- Keeps rain and dust out of a motor pod where three leads enter from the arm.
- Seat: an oval recess 25 × 14 mm and 3 mm deep, with a 21 × 10 mm opening behind it. Datum: the oval's centre, y along its length.
- Leads: 4 mm at y = 5.5 and −5.5 mm, 2.5 mm at y = 0.
- The leads are already soldered at one end and carry a 16 × 8.4 mm plug at the other when this piece is fitted. It is pushed in by hand.
- No pressure beyond splashing. The leads run warm, and the arm vibrates.
- Quantity: 800 a year.

The plug is far bigger than any lead hole, so the seal has to open sideways. One 0.4 mm slit runs along the oval's length through all three holes and out at one end. The leads are laid in one after another.

The seat then closes it. I make the oval 25.8 × 14.8 mm, 0.8 mm over the recess each way. The squeeze across the width is twice the slit, so the slit shuts and the rubber grips the leads. The holes are the size of the leads.

Silicone stays soft in the cold and stands warm leads. The outline is the same through its thickness, so it is cut from 3 mm sheet without a mould. At 3 mm it fills the recess, and the step round the opening supports its back.

The part in FreeCAD (millimetres):

```python
"""Lead seal."""

import FreeCAD as App
import Part
from FreeCAD import Vector

LEAD_SEAT = (25, 14)
LEAD_SEAL_T = 3
POD_LEADS = [(5.5, 4), (-5.5, 4), (0, 2.5)]
SEAL_GRIP, SEAL_SLIT = 0.8, 0.4
seat = LEAD_SEAT
thickness = LEAD_SEAL_T
leads = POD_LEADS

length, width = [size + SEAL_GRIP for size in seat]
r = width / 2
c = length / 2 - r  # centres of the round ends
outline = Part.Wire([
    Part.Arc(Vector(r, c, 0), Vector(0, c + r, 0), Vector(-r, c, 0)).toShape(),
    Part.LineSegment(Vector(-r, c, 0), Vector(-r, -c, 0)).toShape(),
    Part.Arc(Vector(-r, -c, 0), Vector(0, -c - r, 0), Vector(r, -c, 0)).toShape(),
    Part.LineSegment(Vector(r, -c, 0), Vector(r, c, 0)).toShape(),
])
seal = Part.Face(outline).extrude(Vector(0, 0, thickness))

for y, d in leads:
    hole = Part.makeCylinder(d / 2, thickness, Vector(0, y, 0))
    # turn the cylinder's seam into the slit
    hole.rotate(Vector(0, y, 0), Vector(0, 0, 1), 90)
    seal = seal.cut(hole)

slit = Part.makeBox(SEAL_SLIT, seat[0], thickness, Vector(-SEAL_SLIT / 2, min(leads)[0], 0))
seal = seal.cut(slit)

result = seal
Part.show(result)
```
